- Job: turns on the spindle, holds the cleat's nose and carries the sprung heel jaw.
- Datum: spindle axis and cleat centre.
- Bearings: 13 mm outside, outer ring's face 11.2 mm inside, outer end 15 mm outboard; the shaft's nut and tip reach 22 mm. An M15 x 1 collar from the crank side clamps them with 500 N, through a 13 mm spacer, 29 mm long, that carries a bush for the spindle.
- Cleat: tread face 11.5 mm above the axis, on a 1 mm wear plate with screws at 12.5 mm fore and aft, 24.8 mm each side. Nose edge 39.4 mm ahead, radius 26.6 mm, held 3.5 mm below the tread face.
- Jaw: pivot 27.5 mm behind, at axis height; 41 mm across its lugs; swings 14 degrees, and the rear arms' ends stop it both ways. Its M6 pin enters from the crank side.
- Two spring tails press up 10 mm ahead of the pivot, 14.2 mm each side, sloping 30 degrees, with 150 N each.
- Loads: 900 N tread; 300 N pull at toe or pivot.
- Rain, mud, salt. 100,000 a year.

One piece has to join a bearing barrel, a toe loop and two rear arms, and stay light in salt water. I mould it in PA6-GF30; the yearly number carries the tool. The barrel bore and both pin holes open towards the crank, so one slide cores them. The bearing seat is then bored and the two threads tapped.

The barrel has 2.5 mm of wall round the bearings below, and 4 mm straight above them under the wear plate; the cored grooves beside that leave about 1.5 mm. Its bore is blind, so water has one way in. A shoulder takes the clamping force: 500 N on the 34 mm2 that the outer ring covers is 15 MPa.

The toe shelf overlaps the nose by 3.7 mm, with a 0.7 mm bevel to lead it in. The arms stand at least 41.4 mm apart, which leaves the jaw free. Two pocketed ledges carry the spring tails on sloping pads. Thick areas are cored from the cleat side.

CAD program (FreeCAD, mm):

```python
"""Body, drawn cleat face down from the spindle axis and cleat centre: x to the heel, y away from the crank, z to the underside, so what lies above the axis has a negative z."""

import FreeCAD as App
import Part
from FreeCAD import Vector
from math import cos, dist, radians, sin, sqrt, tan

BEARING_OD = 13
BEARING_W = 5
BEARING_Y = 5
BEARING_END = BEARING_Y + 2 * BEARING_W
COLLAR_THREAD = 15
COLLAR_PITCH = 1
COLLAR_END = -24
PLATFORM, PARTING, SHELF = -11.5, -6, -8  # cleat face, widest line, toe holding face
MOUTH_Y, STEP_Y, DOME_Y = -36.7, (-19.5, -17), 17.3
BARREL_R, SWELL_R, BLEND = 9, 10.2, 3.5
THREAD_END, ROOM_D, ROOM_END = COLLAR_END + 3 * COLLAR_PITCH, 11, 22.7  # the bore's thread, and the room for the locknut
TOE_X, TOE_R, TOE_BEVEL = -39.4, 26.6, 0.7  # locating edge for a three-bolt road cleat
PIVOT_X, BAY_HALF, ARM_R, ARM_END = 27.5, 20.7, 5, 5.5
BELLY_Z, BELLY_SLOPE = 3.7, 2.7  # the underside is straight from the barrel to the pivot, and curves to the toe
BELLY = [(-48, -5.6), (-38, -2.2), (-26, 0.9), (-12.5, BELLY_Z - 12.5 * tan(radians(BELLY_SLOPE))), (PIVOT_X, ARM_R)]  # x, z
LOOP = [(-46.8, 0, -45.4, 0), (-46.6, 7, -44.6, 6), (-45.5, 13, -42.3, 11), (-41.5, 17.2, -38.5, 15),
        (-34, 21.2, -32.5, 18), (-26, 25.3, -25, 20.5), (-17, 29.7, -16.5, 22.8)]
WING = [(-8, 33.5, -8, 24), (0, 34.9, 0, 24.2), (8, 35.1, 8, 24.1), (14, 33.4, 14, 24), (20, 30.7, 20, 23.9), (27, 29.7, 27, 23.8), (35, 29.3, 35, 23.7)]
INNER_LOOP = [(-12.5, -32.3, -12.5, -23.7), (-10.8, -33.8, -10, -25), (-9.7, -36.3, -8.3, -28.5)]
INNER_ARM = [(9.2, -36.3, 8, -33), (10.6, -31.8, 10, -29.6), (13.6, -28.8, 13.6, -27.7), (19, -27.2, 19, -26.8), (27, -27, 27, -26.6), (35, -27.2, 35, -26.6)]
THROAT = [(-43.1, 0), (-42.7, 5.5), (-41.2, 9.6), (-38.2, 12.8), (-33, 14.8), (-25, 16.5), (-15, 18.3), (-6, 19.5)]
FLARE = [(-35.6, 13, 12.3), (-32.5, 15.5, 13.6), (-27, 17.8, 14.8), (-20, 20.2, 16.5), (-14, 21.4, 18), (-6, 21.6, 19)]  # x, y at the cleat face, y inside
SLOT = [(-10.5, 27), (0, 27.9), (11.3, 27.6), (7.5, 31.4), (0, 31.5), (-6.5, 30)]
LEDGE = [(7, 6.1), (19, 11.6), (19, 22), (7, 22)]
LEDGE_POCKET = [(6, 7.6), (17, 12.7), (17, 23), (6, 23)]
RIM_Z, LEDGE_FLOOR, LEDGE_STEP = -0.4, -2.4, (0.4, 1.5)
PAD_X, PAD_W = 17.3, 3  # spreads a spring tail's force
EJECTORS = [(-41.2, 5.9, SHELF), (13.2, 16, LEDGE_FLOOR)]
WALL = 3  # over the hollows
HOLLOWS = [[(-32, 18), (-16, 22.6), (-16, 27.3), (-32.5, 19.6)], [(-32, -18), (-32.5, -19.6), (-16, -27.3), (-16, -22.6)],
           [(-9.3, 24.2), (9.3, 24.2), (9.3, 26), (-9.3, 25.7)], [(15.8, 23), (23, 23), (23, 27), (12, 31.7), (12, 29.3), (15.8, 27.3)],
           [(15.8, -23), (15.8, -25.6), (22.5, -24.8), (22.5, -23)]]  # cored from the cleat face
GROOVE_W, GROOVES = 2.4, [(6.2, -18.5, 22, -6.2), (8, -30.5, -17, -7)]  # x, from y, to y, floor
PLATE_T = 1
SCREW_HEAD = 4.7
PILOT_D = 2
SCREWS = [(x, side * 24.8) for x in (-12.5, 12.5) for side in (1, -1)]
SEAT_Z = PLATFORM + PLATE_T
PIN_HEAD_T = 1
PIN_HEAD_Y = -26.9
PIN_SEAT_D, PIN_SEAT_Y = 7.2, PIN_HEAD_Y + PIN_HEAD_T
PIN_HOLE = 4.9
PIN_THREAD = 6
PIN_TIP_Y, PIN_POINT_L, PIN_POINT_D = 24, 0.9, 2.6  # the pin's point finds the blind hole
WIRE = 2
COIL_R = 4.25
TAIL_Y = 14.2
TAIL_RISE = 30
COIL_OUT = COIL_R + WIRE / 2


def skin(*rings):
    """A ruled solid through rings; a ring is a list of runs of points, and straight lines join the runs."""
    knots = [[sum(map(dist, run[:i], run[1:]), 0.0) for i in range(len(run))] for run in rings[0]]
    wires = []
    for ring in rings:
        runs = [[Vector(*p) for p in run] for run in ring]
        edges = []
        for run, following, k in zip(runs, runs[1:] + runs[:1], knots):
            curve = Part.BSplineCurve()
            curve.interpolate(Points=run, Parameters=k)
            edges.append(curve.toShape())
            edges.append(Part.LineSegment(run[-1], following[0]).toShape())
        wires.append(Part.Wire(edges))
    return Part.makeLoft(wires, True, True)


def both_sides(half):
    """Points from +y round the middle to -y."""
    return half[::-1] + [(x, -y, *rest) for x, y, *rest in half if y]


def polygon(points):
    """A flat face from its corners."""
    return Part.Face(Part.makePolygon(points + points[:1]))


def outline(corners, radius, z, grow=0):
    """A polygon at z from counterclockwise (x, y) or (x, y, radius) corners, with its sides moved out by grow."""
    points = [Vector(c[0], c[1], z) for c in corners]
    radii = [(*c, radius)[2] for c in corners]
    spans = []
    for before, point, after, r in zip(points[-1:] + points[:-1], points, points[1:] + points[:1], radii):
        u, v = (point - before).normalize(), (after - point).normalize()
        corner = point + Vector(u.y + v.y, -u.x - v.x, 0) * (grow / (1 + u.dot(v)))
        if r:
            r += grow if u.cross(v).z > 0 else -grow
            half_turn = u.getAngle(v) / 2
            reach = r * tan(half_turn)
            middle = corner + (v - u).normalize() * (r / cos(half_turn) - r)
            spans.append([corner - u * reach, middle, corner + v * reach])
        else:
            spans.append([corner])
    edges = []
    for span, following in zip(spans, spans[1:] + spans[:1]):
        if len(span) == 3:
            edges.append(Part.Arc(*span).toShape())
        edges.append(Part.LineSegment(span[-1], following[0]).toShape())
    return Part.Wire(edges)


def drafted(corners, radius, z, height, taper):
    """An outline extruded from z with drafted sides."""
    end = outline(corners, radius, z + height, -abs(height) * tan(radians(taper)))
    return Part.makeLoft([outline(corners, radius, z), end], True, True)


def turned(profile):
    """A solid about Y from (radius, y) points."""
    return polygon([Vector(r, y, 0) for r, y in profile]).revolve(Vector(0, 0, 0), Vector(0, 1, 0), 360)


def belly(x):
    (x0, z0), (x1, z1) = next(((a, b) for a, b in zip(BELLY, BELLY[1:]) if x < b[0]), BELLY[-2:])
    return z0 + (z1 - z0) * (x - x0) / (x1 - x0)


def barrel_section(r, y, half=False):
    """Round on the underside, with flanks that are drafted both ways from the parting."""
    x = r / cos(radians(2)) - PARTING * tan(radians(2))
    crown_x, crown_z = r * cos(radians(2)), r * sin(radians(2))
    flank = [Vector(x - 0.15, y, SEAT_Z), Vector(x, y, PARTING), Vector(crown_x, y, crown_z)]
    top = Vector(0, y, r)
    if half:
        arc = Part.Arc(flank[-1], Vector(r * cos(radians(46)), y, r * sin(radians(46))), top)
        rest = [top, Vector(0, y, SEAT_Z), flank[0]]
    else:
        rest = [Vector(-p.x, p.y, p.z) for p in reversed(flank)] + [flank[0]]
        arc = Part.Arc(flank[-1], top, rest[0])
    return Part.Wire([Part.makePolygon(flank), arc.toShape(), Part.makePolygon(rest)])


def barrel():
    swell, slim = barrel_section(SWELL_R, STEP_Y[0]), barrel_section(BARREL_R, STEP_Y[1])
    dome = Part.Face(barrel_section(BARREL_R, DOME_Y, half=True)).revolve(Vector(0, DOME_Y, 0), Vector(0, 0, 1), 180)
    return (
        Part.Face(swell)
        .extrude(Vector(0, MOUTH_Y - 1 - STEP_Y[0], 0))
        .fuse(Part.makeLoft([swell, slim], True, True))
        .fuse(Part.Face(slim).extrude(Vector(0, DOME_Y - STEP_Y[1], 0)))
        .fuse(dome)
    )


def blends():
    """The fillets between the barrel and the underside, sunk a little into both."""
    def web(r, y):
        z = BELLY_Z + BLEND - 0.05
        x = sqrt((r + BLEND - 0.05) ** 2 - z**2)
        axis, centre = Vector(0, y, 0), Vector(x, y, z)
        down, inward = Vector(0, 0, -1), (axis - centre).normalize()
        start, end = centre + down * BLEND, centre + inward * BLEND
        middle = centre + (down + inward).normalize() * BLEND
        return Part.Face(Part.Wire([
            Part.makePolygon([axis, Vector(x, y, 0), start]),
            Part.Arc(start, middle, end).toShape(),
            Part.LineSegment(end, axis).toShape(),
        ]))

    dome = web(BARREL_R, DOME_Y).revolve(Vector(0, DOME_Y, 0), Vector(0, 0, 1), 360)
    side = web(SWELL_R, STEP_Y[0]).extrude(Vector(0, -20, 0))
    return (
        side
        .fuse([side.mirror(Vector(0, 0, 0), Vector(1, 0, 0)), dome])
        .rotated(Vector(0, 0, 0), Vector(0, 1, 0), -BELLY_SLOPE)
    )


def frame():
    """Toe loop, wing and rear arms, still without their openings."""
    runs = [WING[::-1] + LOOP[::-1] + [(a, -b, c, -d) for a, b, c, d in LOOP[1:]] + INNER_LOOP, INNER_ARM]
    widest = [[(x, y, PARTING) for x, y, _, _ in run] for run in runs]
    inset = lambda f, z: [[(x * f, y * f, z) for x, y, _ in run] for run in widest]
    crease = [[(x + 1.3 * (u - x), y + 1.3 * (v - y), PARTING + 1.3 * (belly(u) - PARTING) + 0.3) for x, y, u, v in run] for run in runs]
    half_width = 1 - MOUTH_Y
    at = lambda x, z: Vector(x, half_width, z)
    arm = lambda a: at(PIVOT_X + ARM_R * cos(radians(a)), ARM_R * sin(radians(a)))
    curve = Part.BSplineCurve()
    curve.interpolate(
        Points=[at(*p) for p in BELLY[:-1]],
        InitialTangent=Vector(1, 0, 0.36),
        FinalTangent=Vector(1, 0, tan(radians(BELLY_SLOPE))),
    )
    profile = Part.Wire([
        curve.toShape(),
        Part.LineSegment(at(*BELLY[-2]), at(*BELLY[-1])).toShape(),
        Part.Arc(at(*BELLY[-1]), arm(47.5), arm(5)).toShape(),
        Part.makePolygon([
            arm(5),
            at(PIVOT_X + ARM_END, PARTING),
            at(23, PARTING),
            at(17, SEAT_Z),
            at(-17, SEAT_Z),
            at(-17.2, PLATFORM - 1),
            at(BELLY[0][0], PLATFORM - 1),
            at(*BELLY[0]),
        ]),
    ])
    return (
        Part.Face(profile)
        .extrude(Vector(0, -2 * half_width, 0))
        .fuse(blends())
        .common(skin(inset(0.975, PLATFORM), inset(0.995, PLATFORM + 0.8), widest, crease, [[(x, y, 12) for x, y, _ in run] for run in crease]))
    )


def throat():
    """The toe opening from the underside, down to the shelf."""
    return skin(*([[(x * fx, y * fy, z) for x, y in both_sides(THROAT)]] for fx, fy, z in ((1, 1, SHELF), (1.06, 1.05, 6))))


def toe_mouth():
    """The toe opening from the cleat face: the locating edge, and flanks that guide the cleat in."""
    edge = [(TOE_X + TOE_R * (1 - cos(radians(a))), TOE_R * sin(radians(a))) for a in (0, 7, 14, 21)]
    wide, narrow = (both_sides(edge + [(row[0], row[k]) for row in FLARE]) for k in (1, 2))
    return skin([[(x - 0.1, y, PLATFORM - 0.5) for x, y in wide]], [[(x + 0.15, y, -3) for x, y in narrow]])


def bay():
    """The room for the jaw between the rear arms."""
    plan = [(7.3, -BAY_HALF, 4.5), (42, -BAY_HALF), (42, BAY_HALF), (7.3, BAY_HALF, 6.5)]
    return drafted(plan, 0, PARTING, 15, -1).fuse(drafted(plan, 0, PARTING, -15, -1))


def mouth_relief():
    """Lets the barrel end round on the cleat side."""
    return (
        polygon([Vector(-20, y, z) for y, z in [(-45, -1.5), (MOUTH_Y, -1.5), (-29.5, -15), (-45, -15)]])
        .extrude(Vector(40, 0, 0))
        .cut(turned([(0, MOUTH_Y), (SWELL_R, MOUTH_Y), (SWELL_R, STEP_Y[0]), (0, STEP_Y[0])]))
    )


def mouth_face():
    """What lies before the barrel's chamfered end."""
    return turned([(0, -50), (20, -50), (20, MOUTH_Y + 0.9), (SWELL_R + 0.4, MOUTH_Y + 0.9), (SWELL_R - 0.5, MOUTH_Y), (0, MOUTH_Y)])


def ledge():
    """A pocketed ledge, with a sloping seat for a spring's tail."""
    seat = -COIL_OUT / cos(radians(TAIL_RISE))
    step = drafted(LEDGE, 1.2, PARTING, LEDGE_STEP[1], 1.5).translated(Vector(0, -LEDGE_STEP[0], 0))
    pad_plan = [(PAD_X + i * PAD_W / 2, TAIL_Y + j * PAD_W / 2) for i, j in ((-1, -1), (1, -1), (1, 1), (-1, 1))]
    pad = drafted(pad_plan, 0, LEDGE_FLOOR, 4, 1.5)
    tail = (
        Part.makeBox(30, WIRE + 1.6, 4, Vector(-15, -(WIRE + 1.6) / 2, 0))
        .rotated(Vector(0, 0, 0), Vector(0, 1, 0), TAIL_RISE)
        .translated(Vector(PIVOT_X, TAIL_Y, seat))
    )
    return (
        drafted(LEDGE, 1.2, PARTING, RIM_Z - PARTING, 1.5)
        .fuse(step)
        .cut(drafted(LEDGE_POCKET, 0.8, LEDGE_FLOOR, 3, -3))
        .fuse(pad)
        .cut(tail)
    )


def groove(x, y0, y1, z):
    """A round-ended groove that widens from its floor to the cleat face."""
    a, b = y0 + GROOVE_W / 2, y1 - GROOVE_W / 2
    wires = []
    for r, level in ((GROOVE_W / 2, z), (GROOVE_W / 2 + (z - PLATFORM) * tan(radians(1.5)), PLATFORM)):
        right, left = [Vector(x + r, a, level), Vector(x + r, b, level)], [Vector(x - r, b, level), Vector(x - r, a, level)]
        wires.append(Part.Wire([
            Part.LineSegment(*right).toShape(),
            Part.Arc(right[1], Vector(x, b + r, level), left[0]).toShape(),
            Part.LineSegment(*left).toShape(),
            Part.Arc(left[1], Vector(x, a - r, level), right[0]).toShape(),
        ]))
    return Part.makeLoft(wires, True, True)


def hollows(solid_frame):
    """What the core takes out from the cleat face."""
    cores = [drafted(points, 0.6, 2, PLATFORM - 3, -0.8) for points in HOLLOWS]
    for x, y in SCREWS:
        cores.append(Part.makeCone(PILOT_D / 2 + 0.07, PILOT_D / 2 - 0.08, 15, Vector(x, y, PLATFORM - 1)))
    part = cores[0].fuse(cores[1:]).common(solid_frame.translated(Vector(0, 0, -WALL)))
    for x, y in SCREWS:
        part = part.fuse(Part.makeCone(SCREW_HEAD / 2 + 0.1, 0.5, SCREW_HEAD / 2 - 0.4, Vector(x, y, PLATFORM)))
    for x, y0, y1, z in GROOVES:
        part = part.fuse([groove(x, y0, y1, z), groove(-x, y0, y1, z)])
    return part


def slot():
    return drafted(SLOT, 0.45, SHELF, 12, -1)


def toe_bevel():
    """Leads the cleat's nose under the shelf."""
    axis = Vector(TOE_X + TOE_R, 0, 0)
    return (
        polygon([
            Vector(TOE_X - 2 * TOE_BEVEL, 0, SHELF + TOE_BEVEL),
            Vector(TOE_X + TOE_BEVEL, 0, SHELF + TOE_BEVEL),
            Vector(TOE_X + TOE_BEVEL, 0, SHELF - 2 * TOE_BEVEL),
        ])
        .revolve(axis, Vector(0, 0, 1), 40)
        .rotated(axis, Vector(0, 0, 1), -20)
    )


def ejector_marks():
    return Part.makeCompound([Part.makeCylinder(1.25, 0.5, Vector(x, side * y, z - 0.2)) for x, y, z in EJECTORS for side in (1, -1)])


def body_blank():
    """The body without its bores."""
    solid_frame = frame()
    return (
        solid_frame
        .cut(throat())
        .cut(toe_mouth())
        .cut(bay())
        .cut(slot())
        .fuse(ledge())
        .fuse(ledge().mirror(Vector(0, 0, 0), Vector(0, 1, 0)))
        .fuse(barrel())
        .cut(mouth_relief())
        .cut(mouth_face())
        .cut(hollows(solid_frame))
        .cut(toe_bevel())
        .cut(ejector_marks())
    )


def nut_room():
    """The end of the bore, as moulded."""
    return [(ROOM_D / 2, BEARING_END), (ROOM_D / 2 - 0.1, ROOM_END - 2.7), (ROOM_D / 2 - 2.3, ROOM_END), (0, ROOM_END)]


def pin_holes(thread_d):
    """The seat of the pin's head and its thread in the inboard arm, and the blind hole in the outboard arm."""
    end = PIN_TIP_Y + 0.3
    return turned([(0, MOUTH_Y), (PIN_SEAT_D / 2, MOUTH_Y), (PIN_SEAT_D / 2, PIN_SEAT_Y), (thread_d / 2, PIN_SEAT_Y), (thread_d / 2, 1 - BAY_HALF),
                   (PIN_HOLE / 2, 1 - BAY_HALF), (PIN_HOLE / 2, end), (PIN_POINT_D / 2, end + PIN_POINT_L), (0, end + PIN_POINT_L)]).translated(Vector(PIVOT_X, 0, 0))


thread, core = COLLAR_THREAD / 2, (COLLAR_THREAD - COLLAR_PITCH) / 2
bore = turned([(0, MOUTH_Y), (thread, MOUTH_Y), (thread, THREAD_END), (core, THREAD_END), (core - 0.05, THREAD_END + 2),
               (BEARING_OD / 2, THREAD_END + 4), (BEARING_OD / 2, BEARING_END), *nut_room()])

result = body_blank().cut(bore).cut(pin_holes(PIN_THREAD)).removeSplitter()
Part.show(result)
```
